- Dry housing for one LED at the front of an underwater vehicle.
- Datum: the lamp's front face.
- Stalk: 5 mm tube, its front end stepped to 4 mm for 4.5 mm. The step lies 12 mm behind the datum. The joint carries 50 N across the front edge and must seal.
- The stalk's axis lies 44 mm from the hull axis. Nothing may stand further out than 50 mm from the hull axis.
- LED: 3 mm high in all, on a 10 mm round board, 1 mm thick, with leads from the stalk. They pass through a notch in the board's edge, of 2 mm radius and centred 5.5 mm from the board's middle.
- Window: glass, 12 × 2 mm, with a 12 × 1 mm O-ring round its rim.
- Retaining ring: 15.05 mm across its knurled rim, 1.5 mm thick, pressed in flush at the front. It must not press on the glass.
- 3 bar, fresh and sea water.
- 60 needed a year.

A head 17 mm across and centred on its stalk would reach 52.5 mm from the hull axis. I set it 5.5 mm inboard, so its edge stays at 47 mm.

It is turned from 316 and parted off, 12 mm long, and the boss for the stalk is milled. The boss is a lip 5.8 mm across and 1 mm high. It gives a TIG weld a thin edge next to the tube's thin wall, and the weld both holds and seals. The stalk's hole breaks into the LED's room, so the leads need no other passage.

The bore steps outward towards the front: 10.5 mm for the LED, 13.6 mm for the window's O-ring, 15 mm for the retaining ring. Water pushes the glass onto the ledge between the first two, so pressure helps to hold it. The O-ring is squeezed by 20 per cent. The retaining ring stops on its own step, 0.2 mm before the glass. Behind the LED, 4 mm of steel remain.

The part in FreeCAD (millimetres):

```python
"""Lamp head. Z runs aft along the head's axis, and the front face lies at Z = -73. The stalk lies toward +X, which is outboard."""

import FreeCAD as App
import Part
from FreeCAD import Vector

EDGE = 0.3
STALK_TIP_D = 4  # the stalk's stepped front end
LAMP_D = 17
LAMP_FRONT = -73
LAMP_BACK = -62
LAMP_OFFSET = 5.5
LAMP_BOSS = (5.8, 1)  # the lip that is TIG welded to the stalk all round
LAMP_SOCKET = (STALK_TIP_D + 0.05, 6.2)  # diameter and depth
LED_BORE = 10.5
LED_FLOOR = -66
BEZEL = (15, LED_BORE, 1.5)
GLASS = (12, 2)
GLASS_PLAY = 0.2  # the bezel is pressed onto its step, never onto the glass
GLASS_SEAL = (GLASS[0], 1)  # round the glass's rim


def half_section(*corners):
    """The sketch of a round piece, from (diameter, z) or (diameter, z, chamfer) corners."""
    points = [Vector(c[0] / 2, 0, c[1]) for c in corners]
    outline = []
    for k, (corner, point) in enumerate(zip(corners, points)):
        sides = (points[k - 1], points[(k + 1) % len(points)])
        outline += [point + (side - point).normalize() * corner[2] for side in sides] if len(corner) > 2 else [point]
    return Part.Face(Part.makePolygon(outline + [outline[0]]))


GLASS_SEAT = LAMP_FRONT + BEZEL[2] + GLASS_PLAY + GLASS[1]
LAMP_NECK = LAMP_BACK + LAMP_BOSS[1]

step, seat = LAMP_FRONT + BEZEL[2], GLASS[0] + 1.6 * GLASS_SEAL[1]
section = half_section((0, LED_FLOOR), (LED_BORE, LED_FLOOR), (LED_BORE, GLASS_SEAT), (seat, GLASS_SEAT), (seat, step, EDGE), (BEZEL[0], step),
                       (BEZEL[0], LAMP_FRONT, 0.2), (LAMP_D, LAMP_FRONT, EDGE), (LAMP_D, LAMP_BACK), (0, LAMP_BACK))
part = section.revolve(Vector(0, 0, 0), Vector(0, 0, 1), 360)
boss = Part.makeCylinder(LAMP_BOSS[0] / 2, LAMP_BOSS[1], Vector(LAMP_OFFSET, 0, LAMP_BACK))
part = part.fuse(boss).removeSplitter()
socket = Part.makeCylinder(LAMP_SOCKET[0] / 2, LAMP_SOCKET[1], Vector(LAMP_OFFSET, 0, LAMP_NECK - LAMP_SOCKET[1]))
part = part.cut(socket)  # opens into the LED's room

result = part
Part.show(result)
```
